In a cargo drone, one rigid conductor joins the battery's negative terminal to four arm sockets round the battery bay. The origin is the bay's centre, y points to the rear, and z = 0 is the terminals' common face.

- Battery terminal: M8 at (0, 189).
- Socket terminals: M6 at (±161, ±39).
- Current: 600 A in all, shared equally by the sockets; 1,000 A for seconds. 101 V at most.
- Room at the sides: x from 133 to 172, but only to 152 where y is 54 to 68 on either side of the centre, because the positive terminals are there, and only to 150 where y is 48 to 52, because an insulating barrier stands there between the poles.
- Room across the rear corners: 173 to 193 mm from the origin, measured along the diagonals.
- Room at the rear: y from 177 to 205.
- Height: 12 mm above the terminal face.
- Bare metal of the other pole is close by, and damp air gets in.
- 100 a year.

The feed is at the middle of the rear, so the current splits and each side carries 300 A. A flat U of copper, 12 wide and 8 thick with rounded edges, has 95 mm², which makes 3.2 A/mm². Aluminium of equal resistance needs about 155 mm², which at this thickness all but fills the 20 mm corner gap, and its oxide makes a poorer bolted contact.

The U runs at x = 143 beside the sockets, inside the 150 and 152 limits, and crosses the corners at 182 from the origin. Tabs 16 wide reach out to the four M6 terminals, and a 22 wide tab takes the M8 screw. Everything lies in one plane, so it is laser-cut from plate and drilled 6.6 and 9, without a bend or a joint. Corners are rounded 2.5 in plan. Against damp the bar is insulated with epoxy powder everywhere but at its terminals. Powder draws thin on a sharp edge as it melts, and insulation with such edges couldn't be relied on, so the edges of the top and bottom faces are milled to a radius of 1 mm all along before the bar is coated. The screws' spring washers, 14 across on M6 and 18 on M8, must still lie on flat copper. A 14 wide tab would keep only 12 flat; 16 keeps 14. For the same reason the rear run lies at y = 193, where its flat reaches 9 mm behind the M8 screw's centre.

CAD program (FreeCAD, mm):

```python
"""Minus bus bar."""

import math
import FreeCAD as App
import Part
from FreeCAD import Vector

CLEAR = {3: 3.4, 4: 4.5, 5: 5.5, 6: 6.6, 8: 9}  # ISO 273, medium
BUS_T = 8
BUS_W = 12
EDGE_R = 1  # epoxy powder draws thin on a sharp edge
MINUS_BUS = (143, 182, 193)
MINUS_POLE = -11
POLE_TAB = 16  # between its rounded edges a 14 washer lies flat
ARM_SOCKET_X = 161
ARM_SOCKET_Y = 50


def both(half):
    """A whole outline from its right half."""
    return half + [(-x, y) for x, y in half[::-1]]


def corners(x, y):
    return [(i * x, j * y) for i in (1, -1) for j in (1, -1)]


def bus_terminals(pole):
    return corners(ARM_SOCKET_X, ARM_SOCKET_Y + pole)


MINUS_FEED, BUS_TAB = (0, MINUS_BUS[2] - 4), 22

pole = MINUS_POLE
feed = MINUS_FEED

side, corner, rear = MINUS_BUS


def edge(out):
    diagonal = (corner + out) * math.sqrt(2)
    return [(side + out, -ARM_SOCKET_Y - pole - POLE_TAB / 2), (side + out, diagonal - side - out), (diagonal - rear - out, rear + out)]


tab_end = ARM_SOCKET_X + POLE_TAB / 2
tab_near = ARM_SOCKET_Y + pole - POLE_TAB / 2
tab_far = ARM_SOCKET_Y + pole + POLE_TAB / 2
outside = side + BUS_W / 2

outline = both(
    [(BUS_TAB / 2, feed[1] - BUS_TAB / 2), (BUS_TAB / 2, rear - BUS_W / 2)]
    + edge(-BUS_W / 2)[::-1]
    + [(tab_end, -tab_far), (tab_end, -tab_near), (outside, -tab_near)]
    + [(outside, tab_near), (tab_end, tab_near), (tab_end, tab_far), (outside, tab_far)]
    + edge(BUS_W / 2)[1:]
)
points = [Vector(x, y, 0) for x, y in outline]
flat = Part.Face(Part.makePolygon(points + points[:1]))
bar = flat.extrude(Vector(0, 0, BUS_T))
bar = bar.makeFillet(2.5, [e for e in bar.Edges if abs(e.CenterOfMass.z - BUS_T / 2) < 1])
bar = bar.makeFillet(EDGE_R, [e for e in bar.Edges if abs(e.CenterOfMass.z - BUS_T / 2) > 1])  # all round the top and bottom faces

holes = [
    Part.makeCylinder(CLEAR[m] / 2, BUS_T + 2, Vector(x, y, -1))
    for m, at in ((6, bus_terminals(pole)), (8, [feed]))
    for x, y in at
]

result = bar.cut(holes)
Part.show(result)
```
